Deck of a 15 kg indoor robot. Datum: centre; x left, y rearward, angles from the front.

- M5 screws from below: wheel housings (±137, ±151; 52, 88), foot bars (±104.8; −199, −125, −67), pivot block (±18; 22).
- Screwed from above: M5 spring guides (±66; 126); M4 castor bridge (±83.5; −200, −144), battery strap (±85; −70, −34), wheel guards (±190; −9, 149), skirt (R259; ±55, ±100, ±165°); M3 boards (119, 219; −131, −23) and (−179, −121; −143, −25), clip (112; 165), five floor sensors (R253; ±80, ±134, 180°; screws 30 apart along the rim).
- Passing through: tyres 28 wide, chord 113, at (±190; 70); castors swinging R68 at (0; ±172); screwdrivers at R265 (±42, ±90, ±140°) and (±43; ±262).
- Skirt hem: R272.5, with pads at R271.5 (0, ±80, 180°).
- Load: 400 N from above near the rim.
- 1,000 yearly.

Almost everything here is a hole or an outline in one plane, so the plate is laser-cut from 5052-H32 aluminium and needs no tool of its own.

It is 4.76 mm thick. That gives an M5 thread nearly six turns (4.76/0.8), so all 39 threads are tapped in the plate itself. Parts that bring their own threads get 5.5 mm clearance holes.

The disc has a radius of 271, 1.5 inside the skirt's hem. The wheel slots are 38 x 122, which leaves 5 beside each tyre and 4.5 at each end of its chord. The castor holes have a radius of 71, 3 more than the swing.

Notches open to the edge let the screwdrivers through. Four small round ones clear the hem's pads. Each floor sensor looks down through a window of 18 x 9.

CAD program (FreeCAD, mm):

```python
"""Floor plate."""

import FreeCAD as App
import Part
from FreeCAD import Vector
from math import atan2, cos, degrees, dist, radians, sin

PLATE = 4.76
WELL_D = 6.6
CLEAR_5 = 5.5
DOME_POST_R = 265
DOME_POST_ANGLES = (-140, -90, -42, 42, 90, 140)
HEM_R = 272.5
SKIRT_SCREW_R = 259
SKIRT_SCREW_ANGLES = (-165, -100, -55, 55, 100, 165)
GATE_ANGLES = (0, 80, 180, -80)
GATE_NOTCH_R = 4
LIP_SCREWS = [(-43, -262), (43, -262)]
RIB_X = 92
FLOOR_R = 271
WHEEL_D, WHEEL_W, TRACK, AXLE_Y = 125, 28, 380, 70
HOUSING_X = 130
HOUSING_FEET = [(x, z) for x in (-18, 18) for z in (7, 21)]
CASTOR_Y = 172
CASTOR_ROOM_R = 71
ARM_PIVOT = (22, 68)
SPRING_X = 66
SPRING_Y = 126
PIVOT_FEET_X = 18
BRIDGE_SCREWS = (167, 56)
BATTERY_Y = -52
STRAP_SCREWS = (170, 36)
FOOT_BAR = (16, 160, 20)
FOOT_BAR_Y = -135
FOOT_DOWN = (-64, 10, 68)
GUARD_SCREW_Y = 79
CLIFF_R = 253
CLIFF_ANGLES = (180, 134, 80, -80, -134)
CLIFF_PITCH = 30
CLIFF_WINDOW = (18, 9)
MAIN_BOARD = (116, 108)
WHEEL_BOARD = (66, 126)
MAIN_BOARD_AT, MAIN_BOARD_TURN, WHEEL_BOARD_AT, FLOOR_CLIP_AT = (169, -77), 90, (-150, -84), (112, 165)
BOARD_MARGIN = 4


def polar(r, angle, about=(0, 0)):
    return (about[0] + r * cos(radians(angle)), about[1] + r * sin(radians(angle)))


def heading(a, b):
    return degrees(atan2(b[1] - a[1], b[0] - a[0]))


def turned(p, angle, about=(0, 0)):
    """A point of a frame that is turned by angle and stands at about."""
    return polar(dist((0, 0), p), heading((0, 0), p) + angle, about)


def grid(dx, dy, about=(0, 0)):
    return [(about[0] + i * dx / 2, about[1] + j * dy / 2) for i in (-1, 1) for j in (-1, 1)]


def round_base(r, angle):
    return polar(r, angle - 90)


DOME_POSTS = [round_base(DOME_POST_R, a) for a in DOME_POST_ANGLES]
SKIRT_SCREWS = [round_base(SKIRT_SCREW_R, a) for a in SKIRT_SCREW_ANGLES]
SKIRT_GATES = [round_base(HEM_R - 1, a) for a in GATE_ANGLES]
LIP_POSTS = LIP_SCREWS + [(-x, -y) for x, y in LIP_SCREWS]
CLIFF_AT = [round_base(CLIFF_R, a) for a in CLIFF_ANGLES]


def board_holes(size, about=(0, 0)):
    return grid(size[0] - 2 * BOARD_MARGIN, size[1] - 2 * BOARD_MARGIN, about)


def placed(shape, at, angle=0):
    return shape.rotated(Vector(0, 0, 0), Vector(0, 0, 1), angle).translated(Vector(at[0], at[1], 0))


def bores(points, d, z0, z1):
    return [Part.makeCylinder(d / 2, z1 - z0, Vector(x, y, z0)) for x, y in points]


def rounded(w, h, r, at=(0, 0), angle=0):
    box = Part.makeBox(w, h, PLATE, Vector(-w / 2, -h / 2, 0))
    uprights = [e for e in box.Edges if e.BoundBox.ZLength > PLATE / 2]
    return placed(box.makeFillet(r, uprights), at, angle)


def slot(length, width, at, angle):
    """A slot whose first centre is at the given point, length from the second."""
    r = width / 2
    outline = [
        Part.LineSegment(Vector(0, -r, 0), Vector(length, -r, 0)),
        Part.Arc(Vector(length, -r, 0), Vector(length + r, 0, 0), Vector(length, r, 0)),
        Part.LineSegment(Vector(length, r, 0), Vector(0, r, 0)),
        Part.Arc(Vector(0, r, 0), Vector(-r, 0, 0), Vector(0, -r, 0)),
    ]
    face = Part.Face(Part.Wire([c.toShape() for c in outline]))
    return placed(face.extrude(Vector(0, 0, PLATE)), at, angle)


SKIRT_WELLS = [(DOME_POSTS, 11), (LIP_POSTS, WELL_D)]  # places, well
FOOT_BAR_X = RIB_X + PLATE + FOOT_BAR[0] / 2
HOUSING_SCREWS = [(side * (HOUSING_X + z), AXLE_Y + y) for side in (1, -1) for y, z in HOUSING_FEET]
FOOT_SCREWS = [(side * FOOT_BAR_X, FOOT_BAR_Y + y) for side in (1, -1) for y in FOOT_DOWN]
PIVOT_FEET = [(side * PIVOT_FEET_X, ARM_PIVOT[0]) for side in (1, -1)]
GUIDES = [(side * SPRING_X, SPRING_Y) for side in (1, -1)]
BRIDGE_FEET, STRAP_FEET = grid(*BRIDGE_SCREWS, (0, -CASTOR_Y)), grid(*STRAP_SCREWS, (0, BATTERY_Y))
BOARD_FEET = [turned(p, MAIN_BOARD_TURN, MAIN_BOARD_AT) for p in board_holes(MAIN_BOARD)] + board_holes(WHEEL_BOARD, WHEEL_BOARD_AT)
CLIFF_SCREWS = [polar(side * CLIFF_PITCH / 2, angle, at) for at, angle in zip(CLIFF_AT, CLIFF_ANGLES) for side in (-1, 1)]
GUARD_FEET = grid(TRACK, 2 * GUARD_SCREW_Y, (0, AXLE_Y))
FLOOR_TAPS = {3: BOARD_FEET + CLIFF_SCREWS + [FLOOR_CLIP_AT], 4: SKIRT_SCREWS + BRIDGE_FEET + STRAP_FEET + GUARD_FEET, 5: GUIDES}


def pierce(holes, thickness):
    """Through holes in a plate, by their diameter."""
    return [bore for d, points in holes.items() for bore in bores(points, d, 0, thickness)]


plate = Part.makeCylinder(FLOOR_R, PLATE)
cuts = []
for points, d in SKIRT_WELLS:  # a notch under each well of the skirt
    for at in points:
        cuts.append(slot(d, d + 2, at, heading((0, 0), at)))
for at in SKIRT_GATES:
    # the seam of the cylinder faces outward, clear of the plate
    cuts.append(placed(Part.makeCylinder(GATE_NOTCH_R, PLATE), at, heading((0, 0), at)))
for side in (1, -1):
    cuts.append(rounded(WHEEL_W + 10, WHEEL_D - 3, 5, (side * TRACK / 2, AXLE_Y)))
cuts += bores([(0, -CASTOR_Y), (0, CASTOR_Y)], 2 * CASTOR_ROOM_R, 0, PLATE)
cuts += [rounded(*CLIFF_WINDOW, 2.5, at, angle) for at, angle in zip(CLIFF_AT, CLIFF_ANGLES)]
cuts += pierce({CLEAR_5: HOUSING_SCREWS + FOOT_SCREWS + PIVOT_FEET}, PLATE)
cuts += pierce(FLOOR_TAPS, PLATE)

result = plate.cut(cuts)
Part.show(result)
```
